A thin, level spatter shield of brass sticks out from the welding head and would shake at its free end. Tie that end to the optics above.

The datum is the shield's screw hole, at its top surface. An M4 screw and nut go through there, and the free edge is 17 mm further out. The optics offer an M4 thread in a small flat face, 16 mm wide. Its centre is 75.4 mm back toward the head and 199.3 mm higher. This face looks outward and is tipped upward by 16°.

The shield weighs 0.27 kg and the head moves with up to 3 g. Someone will also grab the part while cleaning, so let it stand 30 N across its middle. It gets warm and is hit by stray spatter. Yearly need: 400.

Both ends are flat faces, one level and one at 74° to it. A strip with a single 74° bend meets both squarely, without brackets or packing.

The strip is laser-cut from 3 mm brass C260, 18 mm wide, and bent round a 4 mm radius. Brass sheds stray spatter, and it sits on the shield without a corroding pair of metals.

The foot is 22 mm long with its hole 9 mm from the end, so it stays inside the shield's edge and leaves the screw clear of the bend. The straight leg is 212 mm long, with its hole 10 mm from the top. Both holes are 4.5 mm.

A 30 N push across the middle of a 202 mm span gives 30 × 202 / 4 = 1,515 N mm. On a section modulus of 27 mm³ that is 56 MPa, so a careless hand won't bend it. The shield's own pull runs mostly along the strip.

CAD program (CadQuery, mm):

```python
"""Shield strut.

x runs from the foot's outer end toward the head, and z up from the shield's top surface; the brief's datum, the screw hole, is at x = 9.
"""

import cadquery as cq

CLEARANCE = {3: 3.4, 4: 4.5, 5: 5.5, 6: 6.6, 8: 9, 10: 11, 12: 13.5, 16: 17.5}

STRUT_SHEET, STRUT_BEND, STRUT_FOOT, STRUT_ANGLE, STRUT_LONG = 3, 4, 22, 74, 212
STRUT_WIDTH, STRUT_CORNER, STRUT_SCREW = 18, 4, 4
AXIS_HEIGHT = STRUT_SHEET + STRUT_BEND

foot = (
    cq.Workplane("XY")
    .box(STRUT_FOOT, STRUT_WIDTH, STRUT_SHEET, centered=(False, True, False))
    .edges("|Z and <X")
    .fillet(STRUT_CORNER)
    .faces(">Z")
    .workplane(origin=(9, 0, 0))
    .hole(CLEARANCE[STRUT_SCREW])
)

bend = (
    cq.Workplane("YZ", origin=(STRUT_FOOT, 0, 0))
    .center(0, STRUT_SHEET / 2)
    .rect(STRUT_WIDTH, STRUT_SHEET)
    .revolve(
        STRUT_ANGLE,
        (0, AXIS_HEIGHT - STRUT_SHEET / 2, 0),
        (-1, AXIS_HEIGHT - STRUT_SHEET / 2, 0),
    )
)

# The leg is made flat, then turned up about the bend's axis.
leg = (
    cq.Workplane("XY", origin=(STRUT_FOOT, 0, 0))
    .box(STRUT_LONG, STRUT_WIDTH, STRUT_SHEET, centered=(False, True, False))
    .edges("|Z and >X")
    .fillet(STRUT_CORNER)
    .faces(">Z")
    .workplane(origin=(STRUT_FOOT + STRUT_LONG - 10, 0, 0))
    .hole(CLEARANCE[STRUT_SCREW])
    .rotate((STRUT_FOOT, 0, AXIS_HEIGHT), (STRUT_FOOT, -1, AXIS_HEIGHT), STRUT_ANGLE)
)

result = foot.union(bend).union(leg)
```
